A guide rail is screwed to an aluminium beam, and the screws need something stronger than aluminium to pull on. Design that piece; we use 600 a year.

It lies in a slot along the beam, 16 mm wide and 10 high, under a 7 mm lip with a 9 mm gap for the screws. The slot is 540 mm long, and end plates later shut it. Measured from the beam's middle, seven M8 screws come down at 0, ±80, ±160 and ±240 mm. Each reaches 9 mm below the lip's underside and is tightened to 15 kN. The piece is slid in from one end before the rail goes on. The surroundings are dry.

One strip for all seven screws keeps the threads at their pitch and can't turn in the slot. I saw it from bright flat S235, 15 × 8 mm, which slides in the 16 × 10 mm room without machining on its faces.

The screws pass through the full 8 mm of thread and stand out by 1 mm. At 15 kN the thread shears over roughly π × 8 × 8 × 0.75 = 150 mm², or 100 MPa, which this steel bears. On each side of the 9 mm gap, 3 mm of strip pulls up against the lip.

The length is 504 mm: 12 mm beyond the last holes, and 18 mm short of each beam end, so it never touches the end plates. The holes are drilled and tapped in a jig, and the strip is zinc plated.

The model, in CadQuery:

```python
"""Nut strip."""

import cadquery as cq

STRIP_W, STRIP_T, STRIP_L = 15, 8, 504  # nut strip under each rail
RAIL_PITCH = 80
RAIL_HOLES = 7

result = (
    cq.Workplane("XY")
    .box(STRIP_L, STRIP_W, STRIP_T, centered=(True, True, False))
    .translate((0, 0, -STRIP_T))
    .faces(">Z")
    .workplane(origin=(0, 0, 0))
    .rarray(RAIL_PITCH, 1, RAIL_HOLES, 1)
    .hole(8)
)
```
